- Joins a cylinder rod to the end plate of a slide table. A separate guide steers the plate, so the joint must not force it sideways.
- Datum: the plate's front face. The plate is 15 mm thick, with a 20 mm counterbore 7 mm deep and an 11 mm hole through the rest.
- Behind the plate, an 18 mm collar sits on the rod's end and pushes the plate outward.
- An M6 countersunk screw, ISO 10642, runs through into the rod.
- The bush pulls the plate back with up to 265 N at 0.7 MPa.
- Rod and plate may be misaligned by a few tenths of a millimetre.
- Nothing may stand proud of the datum, where tooling mounts.
- 6,000 a year.

The screw must be tight while the plate stays free. I therefore clamp the bush solidly against the collar and make its sleeve 0.3 mm longer than the 8 mm web of the plate. The plate floats between flange and collar.

The 10 mm sleeve has 0.5 mm of play all round in the 11 mm hole. The 18 mm flange has 1 mm in the counterbore, so the sleeve sets the limit.

The flange is 4 mm thick, enough to hold the full countersink, and its face lies 3 mm below the datum. Inside its broken edge the ring of contact is about 143 mm², so the pull gives only 1.9 MPa where the plate slides.

I turn it from 303 stainless, which cuts freely and needs no plating that could rub off. It is parted off, faced, countersunk and passivated.

The model, in CadQuery:

```python
"""Floating bush.

z = 0 is the flange's outer face, 3 mm below the plate's front face; z runs toward the rod.
"""

import cadquery as cq

EDGE = 0.3  # broken edges
PLATE_T = 15
FLOAT_DEPTH = 7  # room for the floating bushes
BUSH_D, BUSH_FLANGE, BUSH_FLANGE_T, BUSH_BORE, BUSH_SINK = 10, 18, 4, 6.6, 13.44
BUSH_PLAY = 0.3  # the sleeve is longer than the plate's web, so that it floats
BUSH_L = BUSH_FLANGE_T + PLATE_T - FLOAT_DEPTH + BUSH_PLAY

r, flange = BUSH_D / 2, BUSH_FLANGE / 2
bush = (
    cq.Workplane("XZ")
    .polyline([(0, 0), (flange - EDGE, 0), (flange, EDGE), (flange, BUSH_FLANGE_T - EDGE), (flange - EDGE, BUSH_FLANGE_T),
               (r, BUSH_FLANGE_T), (r, BUSH_L - EDGE), (r - EDGE, BUSH_L), (0, BUSH_L)])
    .close()
    .revolve(360, (0, 0, 0), (0, 1, 0))
    .faces("<Z")
    .workplane(origin=(0, 0, 0))
    .cskHole(BUSH_BORE, BUSH_SINK, 90)  # ISO 10642 M6
)

result = bush
```
